- Joins the tail boom of a helicopter to the two plates that carry its tail rotor's shaft.
- Datum: where the shaft's axis crosses the boom's.
- Boom: carbon tube, 30 mm outside with a 1 mm wall, ending 36 mm ahead of the datum. A drive belt runs inside it and must pass freely.
- Bearing plates: flat, upright, inner faces 18 mm to each side. M3 screws enter from both sides, 42 and 64 mm ahead of the datum, 14 mm above and below it.
- The belt pulls the shaft forward with 300 N; the rotor pushes sideways with 21 N.
- The case must be turned and set on the tube at assembly, then hold without slipping.
- 200 a year, outdoors.

The tube can't be drilled near its end without weakening a 1 mm wall, so I pinch it. The block is 36 mm wide to meet the plates and 34 mm long. Its 30 mm bore runs right through, which leaves the belt its way.

A 3 mm slit opens the top between two ears. Two M4 screws cross it, 23 mm above the axis. If each pulls with only 1 kN, the bore presses on the tube with at least 4 kN in all, and at a friction of 0.15 it holds 600 N against the belt's 300 N.

The flanks are only 3 mm thick at mid-height, too thin for threads. At 14 mm up and down, the corners are solid: level with the near edge of each hole, the bore reaches only 8.3 mm out from the middle. M3 threads 9 mm deep end just outside it.

I mill it from 6061-T6 and slit the ears from above.

The model, in build123d:

```python
"""Tail case. Pinches the end of the boom and carries the two bearing plates. Its z runs forward from the tail shaft."""

from build123d import *

CLEAR = {2: 2.4, 3: 3.4, 4: 4.5, 5: 5.5, 6: 6.6}  # clearance holes
BOOM_D = 30
CASE_X = 18
CASE_Y = (36, 70)
CASE_SCREWS = [(y, z) for y in (42, 64) for z in (-14, 14)]
PINCH_Z = 23
X = Vector(1, 0, 0)
Z = Vector(0, 0, 1)
UP = (Align.CENTER, Align.CENTER, Align.MIN)
CUT = Mode.SUBTRACT
SIDES = (1, -1)


def boss(at, along, d, length, mode=Mode.ADD):
    with Locations(Plane(at, z_dir=along)):
        Cylinder(d / 2, length, align=UP, mode=mode)


def hole(at, along, d, depth):
    boss(at, along, d, depth, CUT)


def seat(at, along, d, depth, lead=0.4):
    """A bore with a lead-in chamfer."""
    hole(at, along, d, depth)
    with Locations(Plane(at, z_dir=along)):
        Cone(d / 2 + lead, d / 2, lead, align=UP, mode=CUT)


def slab(x, y, z, mode=Mode.ADD):
    """A block between two values of each coordinate; one number stands for minus to plus."""
    spans = [sorted(s) if isinstance(s, (tuple, list)) else (-s, s) for s in (x, y, z)]
    with Locations([tuple(sum(s) / 2 for s in spans)]):
        Box(*(s[1] - s[0] for s in spans), mode=mode)


def pad(sketch, start, end, plane=Plane.XY, mode=Mode.ADD):
    """Extrudes a sketch between two heights over a plane."""
    extrude(plane.offset(start) * sketch, end - start, dir=plane.z_dir, mode=mode)


def outline(corners, radius=0):
    """A polygon with rounded corners: (x, y), or (x, y, its own radius)."""
    with BuildSketch() as sketch:
        with BuildLine():
            Polyline(*[c[:2] for c in corners], close=True)
        make_face()
        for x, y, *own in corners:
            if r := own[0] if own else radius:
                fillet(sketch.vertices().sort_by_distance((x, y, 0))[0], r)
    return sketch.sketch


def mirrored(corners):
    """The corners of an outline's right half, and those of its left."""
    return [*corners, *[(-c[0], *c[1:]) for c in reversed(corners)]]


EAR = 6  # half the width over a pinch clamp's ears
CASE_PINCH = (CASE_Y[0] + 8, CASE_Y[1] - 8)

with BuildPart() as part:
    pad(outline(mirrored([(CASE_X, -18, 1), (CASE_X, 18, 1), (EAR, 18), (EAR, PINCH_Z + 4.5, 2)])), *CASE_Y)
    seat((0, 0, CASE_Y[1]), -Z, BOOM_D, CASE_Y[1] - CASE_Y[0])
    slab(1.5, (0, 30), CASE_Y, CUT)
    for along in CASE_PINCH:
        hole((0, PINCH_Z, along), X, CLEAR[4], EAR)
        hole((0, PINCH_Z, along), -X, 4, EAR)
    for along, height in CASE_SCREWS:
        for side in SIDES:
            hole((side * CASE_X, height, along), X * -side, 3, 9)

result = part.part
```
